We need the rear skid for a 750 g quadcopter, the piece its tail rests on and scrapes along. It goes under a 2.5 mm carbon floor plate.

All positions are from the frame's centre, y towards the tail. Two M3 screws with 90 degree countersunk heads, 6 mm across and 1.7 mm high, enter from below at (±10, 86.5). On the centre line the floor plate is only a 5 mm bridge, from a window that ends at y = 84 to a notch that starts at y = 89; keep both clear. On each side of the notch the plate runs out to y = 91.8, and those two points need protecting.

Other screw heads hang 1.65 mm below the plate and have to stay off flat concrete. The nose stands on a 2 mm skid of its own. 5,000 a year.

One piece across both screws is quicker to fit than two separate feet, and the plate's 5 mm bridge gives room for a matching strip. The front edge of the strip follows the window and its rear edge the notch. Beside the notch, two points run on to y = 93.1, some 1.3 mm past the plate, and take the knocks.

It is routed from 2 mm carbon-epoxy plate, which lifts the hanging heads 0.35 mm clear.

Each screw sits in a 6.4 mm countersink over a 3.8 mm hole. The wide hole keeps the cone to 1.3 mm deep and leaves 0.7 mm of plate beneath the head. At the outer sides only about 0.6 mm of the wearing face remains between the cone and the chamfer. I accept that on a cheap wearing part, but the screws shouldn't be overtightened.

The model, in build123d:

```python
"""Tail bumper."""

import math
from build123d import *

BUMPER_T = 2
PLATE_CHAMFER = 0.2
M3 = 3
FLAT_HEAD_H = 1.7
COUNTERSINK_D = M3 + 2 * FLAT_HEAD_H  # at 1 N m a head spreads the narrowest ear to 65 MPa, 200 at the bore
BUMPER_HOLE = 3.8  # leaves a third of the bumper under its countersink
TAIL_SCREW = (10, 86.5)
TAIL_NOTCH = [(5, 89.5, 1), (0, 89, 20)]
TAIL_WINDOW_END = [(4.5, 83, 1.2), (0, 84, 4)]  # the tail bumper follows it
TAIL_BUMPER = [(5.5, 80, 0.6), (14.5, 83, 1), (13.5, 90.5, 2), (7, 93.5, 1.2)]


def flip(corners, x=-1, y=1):
    """The corners mirrored across the frame (x) or along it (y), in reverse order."""
    return [(x * u, y * v, r) for u, v, r in reversed(corners)]


def whole(half):
    """A half outline closed with its mirror image across the frame."""
    return half + flip([corner for corner in half if corner[0]])


def both_sides(*places):
    return [(side * x, y) for x, y in places for side in (1, -1)]


def inverted(places, z):
    return [Location((x, y, z), (180, 0, 0)) for x, y in places]


def profile(corners):
    """The face inside the corners, each rounded with its radius."""
    points = [Vector(x, y) for x, y, _ in corners]
    arcs = []
    for k, (point, (_, _, radius)) in enumerate(zip(points, corners)):
        back, on = ((points[(k + step) % len(points)] - point).normalized() for step in (-1, 1))
        half = math.radians(back.get_angle(on)) / 2
        reach = radius / math.tan(half)
        crown = point + (back + on).normalized() * (radius / math.sin(half) - radius) if radius else point
        arcs.append((point + back * reach, crown, point + on * reach))
    edges = []
    for (start, crown, end), (following, _, _) in zip(arcs, arcs[1:] + arcs[:1]):
        if start != end:
            edges.append(Edge.make_three_point_arc(start, crown, end))
        edges.append(Edge.make_line(end, following))
    face = Face(Wire(edges))
    return face if face.normal_at().Z > 0 else -face


def all_edges(part):
    """The edges of a plate's outline and windows, on both faces."""
    faces = part.faces().sort_by(Axis.Z)
    return faces[0].edges() + faces[-1].edges()


def tail_bumper_sketch():
    with BuildSketch() as sketch:
        add(profile(whole(TAIL_WINDOW_END[::-1] + TAIL_BUMPER + TAIL_NOTCH)))
    return sketch.sketch


sketch = tail_bumper_sketch()
screw = TAIL_SCREW

with BuildPart() as plate:
    extrude(sketch, BUMPER_T)
    chamfer(all_edges(plate), PLATE_CHAMFER)
    with Locations(*inverted(both_sides(screw), 0)):
        CounterSinkHole(BUMPER_HOLE / 2, COUNTERSINK_D / 2, counter_sink_angle=90)

result = plate.part
```
